- Connects two neighbouring AA cells in series at one end of a toy's battery bay.
- Cells: axes 14.7 mm apart, 7.5 mm below the bay's roof; they are pushed in from below.
- One cell touches with its plus pip. The other presses through a coil spring, 4.8 mm across, soldered to this part; about 4 N each.
- Bay wall (ABS): for each cell an upright slot 9.3 mm wide and about 0.5 mm deep, between lipped posts. The posts stand between the slots and reach down to 9.8 mm below the roof.
- Roof: 1.5 mm thick, with a 3.3 mm wide notch over each cell, open to the outside. The notch goes right through above the slot; above the wall its floor lies 0.6 mm higher than the roof's underside.
- Below each slot, a groove 3.4 mm wide and 0.5 mm deep runs down the wall.
- Current: 0.4 A, 0.85 A at most.
- Must stay put when cells are changed or the toy is dropped.
- 400,000 a year.

Stamping is the natural process for a flat conductor in these numbers. Steel DC01, 0.4 mm thick, fits the slots, bends without cracking and takes solder once it is nickel plated. At under 1 A its resistance does not matter.

The posts between the cells rule out a plain rectangle. So two legs, each 9 mm wide, slide up into the slots, and a 2 mm bar joins them below the posts, 10 to 12 mm under the roof.

Cells come in from below and would catch on a bare lower edge. Under each leg a 3 mm tongue therefore bends 18 degrees toward the wall and ends in the groove, so that the pip rides up over it.

Each leg has a 3 mm tag on top. It passes through the roof's notch straight and is then bent outward by 90 degrees. The two tags hold the contact without screws or heat.

The model, in FreeCAD:

```python
"""Bridge contact, as fitted.

The origin is the middle of the legs' top edge, which lies against the underside of the bay's roof.
y runs up and z toward the bay's wall; UP and BACK below are only names for z and y."""

import math
import FreeCAD as App
import Part
from FreeCAD import Vector

CELL_PITCH = 14.7
CONTACT_THICK = 0.4
CONTACT_WIDE = 9
CONTACT_HIGH = 12
CONTACT_BAR = 2
TAG_WIDE = 3
TAG_BEND = 0.5
TAG_R = 0.2
RAMP_LONG, RAMP_BEND, RAMP_R, RAMP_ANGLE = 2.7, -CONTACT_HIGH - 0.4, 0.4, 18  # a contact's lead-in tongue
UP = Vector(0, 0, 1)
BACK = Vector(0, 1, 0)


def contact_outline(cells, tag):
    """A cell contact's corners (x, y, radius), from the middle of its top edge: a leg with a tag and a tongue for each cell, on one bar."""
    half, leg, tip, corners = (cells - 1) * CELL_PITCH / 2 + CONTACT_WIDE / 2, CONTACT_WIDE / 2, TAG_WIDE / 2, []
    legs, bar, low = [((cells - 1) / 2 - k) * CELL_PITCH for k in range(cells)], CONTACT_BAR - CONTACT_HIGH, -CONTACT_HIGH
    for k, x in enumerate(legs):
        corners += [(x + leg, bar, 0.5)] * (k > 0) + [(x + leg, 0, 0.5), (x + tip, 0, 0.2), (x + tip, tag, 0.6)]
        corners += [(x - tip, tag, 0.6), (x - tip, 0, 0.2), (x - leg, 0, 0.5)] + [(x - leg, bar, 0.5)] * (k < cells - 1)
    tongues = [c for x in legs[::-1] for c in ((x - tip, low, 0.2), (x - tip, low - RAMP_LONG, 0.6), (x + tip, low - RAMP_LONG, 0.6), (x + tip, low, 0.2))]
    return [(-half, low, 1), *tongues, (half, low, 1), *corners]


BRIDGE = contact_outline(2, 2.5)
BRIDGE_BEND = 90


def beyond(y):
    """A block that holds all that lies farther out than y."""
    size = 100
    return Part.makeBox(size, size, size, Vector(-size / 2, y if y > 0 else y - size, -size / 2))


def folded(flat, y, radius, angle):
    """The plate with all that lies beyond y bent toward the bay's wall."""
    way, arc = BACK * math.copysign(1, y), math.radians(angle) * (radius + CONTACT_THICK / 2)
    hinge, axis = Vector(0, y, CONTACT_THICK + radius), way.cross(UP)
    tips = flat.common(beyond(y + math.copysign(arc, y))).Solids
    plate = flat.cut(beyond(y))
    ends = [f for f in plate.Faces if abs(f.CenterOfMass.y - y) < 1e-4]
    bends = [f.revolve(hinge, axis, angle) for f in ends]
    tips = [tip.translated(way * -arc).rotated(hinge, axis, angle) for tip in tips]
    return plate.multiFuse(bends + tips).removeSplitter()


def contact_blank(corners):
    """The contact before it is fitted: its tongues are bent, its tags still straight."""
    arcs = []
    for i, (x, y, r) in enumerate(corners):
        corner = Vector(x, y, 0)
        before = Vector(*corners[i - 1][:2], 0) - corner
        after = Vector(*corners[(i + 1) % len(corners)][:2], 0) - corner
        before.normalize()
        after.normalize()
        # all corners are square
        middle = corner + (before + after) * (r * (1 - math.sqrt(0.5)))
        arcs.append((corner + before * r, middle, corner + after * r))
    edges = []
    for i, (start, middle, end) in enumerate(arcs):
        edges.append(Part.LineSegment(arcs[i - 1][2], start).toShape())
        edges.append(Part.Arc(start, middle, end).toShape())
    plate = Part.Face(Part.Wire(edges)).extrude(UP * CONTACT_THICK)
    return folded(plate, RAMP_BEND, RAMP_R, RAMP_ANGLE)


result = folded(contact_blank(BRIDGE), TAG_BEND, TAG_R, BRIDGE_BEND)
Part.show(result)
```
